- Joins two table legs below the top at one end of a dining table and supports the top there.
- The legs' faces are 608 mm apart. Each has three bores for 15.9 x 100 mm round tenons at 32, 58 and 84 mm below the top's underside; half of each tenon belongs in this part.
- Hold-down buttons hook into its inner side. Their tongues are 8 mm thick, start 10 mm below the top's underside, reach 7 mm in and may slide.
- Corner braces are fixed to the inner face by 5 mm screws that go 25 mm deep, 91 mm from each end, at 41 and 75 mm down.
- Knee room: nothing lower than 137 mm below the top's underside.
- Loads: 800 N at mid-length; 280 Nm at either end when a castor catches.
- The outer face is on show.
- 120 a year.

The end moment is the hardest load. With 100 mm of depth, the upper tenon lies 68 mm above the lower edge, so acting alone it would pull at least 280 / 0.068 = 4.1 kN, and somewhat more because the bearing spreads up from that edge; the middle tenon eases this. Bending from the 800 N is slight, about 2 MPa, and 37 mm of the knee limit is left.

A thickness of 38 mm gives 11 mm of mahogany on either side of each 16 mm bore. The bores are 52 mm deep, with countersunk mouths to lead the tenons in.

The rest is one moulded section. Inside runs a groove 8.5 mm high and 14 mm deep, which gives the 8 mm tongues room to slide. A 9 mm bead with a 2 mm quirk finishes the lower outer edge. Brace pilots are 3.5 mm wide and 26 mm deep, and stop about 11 mm short of the show face. After moulding, the board is cut to 608 mm and bored in jigs.

The model, in CadQuery:

```python
"""End apron."""

from math import radians, tan
import cadquery as cq

LEG_Y = 350
BLOCK = 92
APRON_H, APRON_T, SETBACK = 100, 38, 5
BEAD_D, BEAD_GAP, EASE_R = 9, 2, 2
END_L = 2 * LEG_Y - BLOCK
GROOVE_DOWN, GROOVE_H, GROOVE_DEEP = 10, 8.5, 14
TENON_D, TENON_L, JOINT_DOWN, TENON_PITCH = 16, 100, 58, 26
TENON_HOLE = (TENON_D, TENON_L / 2 + 2, TENON_D + 2)
PEG_DOWN = [JOINT_DOWN - TENON_PITCH, JOINT_DOWN + TENON_PITCH]
BRACE_SCREW_AT = 140
BRACE_SEAT = 20
BRACE_PITCH = 34
BRACE_SCREW = (5, 45, 5.5, 3.5)
SIDES = (-1, 1)


def drill(mouths, d, depth, sink=None):
    """Bores going down from the mouths, countersunk if asked; each ends in the drill's point."""
    point = d / 2 / tan(radians(59))
    profile = [(0, 0), (d / 2, 0)]
    if sink:
        profile = [(0, 0), (sink / 2, 0), (d / 2, (d - sink) / 2)]
    profile += [(d / 2, -depth), (0, -depth - point)]
    bore = cq.Workplane("XZ").polyline(profile).close().revolve(360, (0, 0, 0), (0, 1, 0)).val()
    return mouths.eachpoint(lambda loc: bore.moved(loc), True)


BRACE_DOWN = [JOINT_DOWN + s * BRACE_PITCH / 2 for s in SIDES]


def apron_section():
    """Outer face to the left, top edge at 0: a quirked bead below, the buttons' groove inside."""
    side = APRON_T / 2
    bead_y = -side + BEAD_D / 2
    return (
        cq.Workplane("YZ")
        .moveTo(-side, 0)
        .lineTo(side, 0)
        .lineTo(side, -GROOVE_DOWN)
        .lineTo(side - GROOVE_DEEP, -GROOVE_DOWN)
        .lineTo(side - GROOVE_DEEP, -GROOVE_DOWN - GROOVE_H)
        .lineTo(side, -GROOVE_DOWN - GROOVE_H)
        .lineTo(side, -APRON_H + EASE_R)
        .tangentArcPoint((side - EASE_R, -APRON_H), relative=False)
        .lineTo(bead_y, -APRON_H)
        .threePointArc((-side, -APRON_H + BEAD_D / 2), (bead_y, -APRON_H + BEAD_D))
        .lineTo(bead_y, -APRON_H + BEAD_D + BEAD_GAP)
        .lineTo(-side, -APRON_H + BEAD_D + BEAD_GAP)
        .close()
    )


length = END_L

board = apron_section().extrude(length / 2, both=True)

# Bores for the tenons
for s in SIDES:
    end = cq.Plane(origin=(s * length / 2, 0, 0), xDir=(0, 0, 1), normal=(s, 0, 0))
    mouths = cq.Workplane(end).pushPoints([(-down, 0) for down in (*PEG_DOWN, JOINT_DOWN)])
    board = board.cut(drill(mouths, *TENON_HOLE))

# Pilots for the braces
brace_x = length / 2 + BLOCK - SETBACK - APRON_T - BRACE_SCREW_AT
inside = cq.Plane(origin=(0, APRON_T / 2, 0), xDir=(0, 0, 1), normal=(0, 1, 0))
mouths = cq.Workplane(inside).pushPoints([(-down, s * brace_x) for s in SIDES for down in BRACE_DOWN])
board = board.cut(drill(mouths, BRACE_SCREW[3], BRACE_SCREW[1] - BRACE_SEAT + 1))

result = board
```
